- Job: outer side cover of a benchtop laboratory instrument, on the left and the right. 240 a year.
- Datum: x outward from the cabinet's centre plane, y from its middle to the rear, z up from the bench.
- The side plate's outer face is at x = 289. The cabinet's outline is the same front and rear: upright ends at y = ±360, 60 mm corners, and a top crowned to z = 730.
- The cover starts at x = 290 and z = 82. The bench space ends at x = 400.
- Fixing points on the side plate: y = ±310, at z = 300 and 570, with M5 screws driven from inside the cabinet.
- Keep clear inside: a gas spring and its screws, out to x = 308, over y = -245 to 60 and z = 480 to 690.
- It is wiped with disinfectant and knocked in use. No screws may show.
- No injection mould can be paid for.

At 240 a year and with no injection mould, I vacuum-form the cover from ABS over one raised tool, then trim and paint it. The cabinet's outline is the same front and rear, so I keep the shell symmetrical too. Turned half round, it fits the other side, and one tool is enough.

The panel bows to a 1,400 mm radius in plan and bulges 65 mm at its middle. The bow stiffens a large thin panel, and even at the top front corner of the gas spring's space it leaves about 5 mm. A 320 mm shoulder brings the top inward.

The sides have 4° of draft so that the shell leaves the tool, and a 22 mm edge radius keeps the sheet from thinning at a sharp corner. The foot tucks in at 18°, which also releases freely.

The wall is 3.6 mm. It has no holes: posts bonded to its inside take the screws. Its top edge lies 2 mm below the cabinet's crown.

The model, in build123d:

```python
"""Shell."""

import math
from build123d import *

WIDTH, DEPTH, HEIGHT = 710, 720, 730
REAR = DEPTH / 2
BODY_X = 290
SKIRT_Z = 82
CROWN_R = 2200
CORNER_R = 60
CORNER_Y = REAR - CORNER_R
SLOPE = math.degrees(math.asin(CORNER_Y / (CROWN_R - CORNER_R)))
CORNER_Z = HEIGHT - CROWN_R + (CROWN_R - CORNER_R) * math.cos(math.radians(SLOPE))
SHELL_WALL, SHELL_PLAN_R, SHELL_EDGE_R, SHELL_FOOT_R, SHELL_DROP = 3.6, 1400, 22, 7, 2
SHELL_SHOULDER_Z, SHELL_SHOULDER_R, SHELL_DRAFT, SHELL_TUCK = 590, 320, 4, 18
Z = Vector(0, 0, 1)


def profile(x):
    """A plane seen from the right: y across, z up, extruding toward the right."""
    return Plane.YZ.offset(x)


def polar(r, angle, centre=(0, 0)):
    return centre[0] + r * math.cos(math.radians(angle)), centre[1] + r * math.sin(math.radians(angle))


def side_outline(inset, bottom):
    """The cabinet seen from the side: upright ends, round corners and a crowned top."""
    y, top = REAR - inset, polar(CORNER_R - inset, 90 - SLOPE, (CORNER_Y, CORNER_Z))
    with BuildSketch(mode=Mode.PRIVATE) as outline:
        with BuildLine():
            Polyline((-y, CORNER_Z), (-y, bottom), (y, bottom), (y, CORNER_Z))
            RadiusArc((y, CORNER_Z), top, inset - CORNER_R)
            ThreePointArc(top, (0, HEIGHT - inset), (-top[0], top[1]))
            RadiusArc((-top[0], top[1]), (-y, CORNER_Z), inset - CORNER_R)
        make_face()
    return outline.sketch


def shell_body(wall, rim=BODY_X):
    """A side shell's outside, or with its wall the room in it: a bowed panel with a round shoulder, a rolled edge and a tucked-in foot."""
    out, axis, low = WIDTH / 2 - wall, WIDTH / 2 - SHELL_PLAN_R, SKIRT_Z - 40
    shoulder = polar(SHELL_SHOULDER_R - wall, 35, (WIDTH / 2 - SHELL_SHOULDER_R, SHELL_SHOULDER_Z))
    start, slant = BODY_X - 30, math.tan(math.radians(SHELL_DRAFT))
    with BuildPart(mode=Mode.PRIVATE) as body:
        with BuildSketch(profile(start)):
            with Locations((0, -SHELL_DROP)):
                add(side_outline(wall - 30 * slant, low))
        extrude(amount=WIDTH / 2 - start + 5, taper=SHELL_DRAFT)
        with BuildSketch(Plane.XZ):
            with BuildLine():
                Polyline(shoulder, (200, shoulder[1]), (200, low - 10), (out, low - 10), (out, SHELL_SHOULDER_Z))
                RadiusArc((out, SHELL_SHOULDER_Z), shoulder, wall - SHELL_SHOULDER_R)
            make_face()
        bow = revolve(axis=Axis((axis, 0, 0), Z), revolution_arc=40, mode=Mode.PRIVATE)
        add(bow.rotate(Axis((axis, 0, 0), Z), -20), mode=Mode.INTERSECT)
        panel = [f for f in body.faces() if f.normal_at().X > 0.8]
        rolled = [e for f in panel for e in f.edges() if sum(e in g.edges() for g in panel) == 1 and e.center().Z > SKIRT_Z]
        fillet(rolled, SHELL_EDGE_R - wall)
        foot = Plane((BODY_X, 0, SKIRT_Z), z_dir=(-math.sin(math.radians(SHELL_TUCK)), 0, math.cos(math.radians(SHELL_TUCK)))).offset(wall)
        split(bisect_by=foot)
        fillet([e for e in body.faces().filter_by(foot)[0].edges() if e.center().X > start + 1], SHELL_FOOT_R - wall)
        split(bisect_by=profile(rim))
    return body.part


with BuildPart() as shell:
    add(shell_body(0))
    add(shell_body(SHELL_WALL, BODY_X - 2), mode=Mode.SUBTRACT)

result = shell.part
```
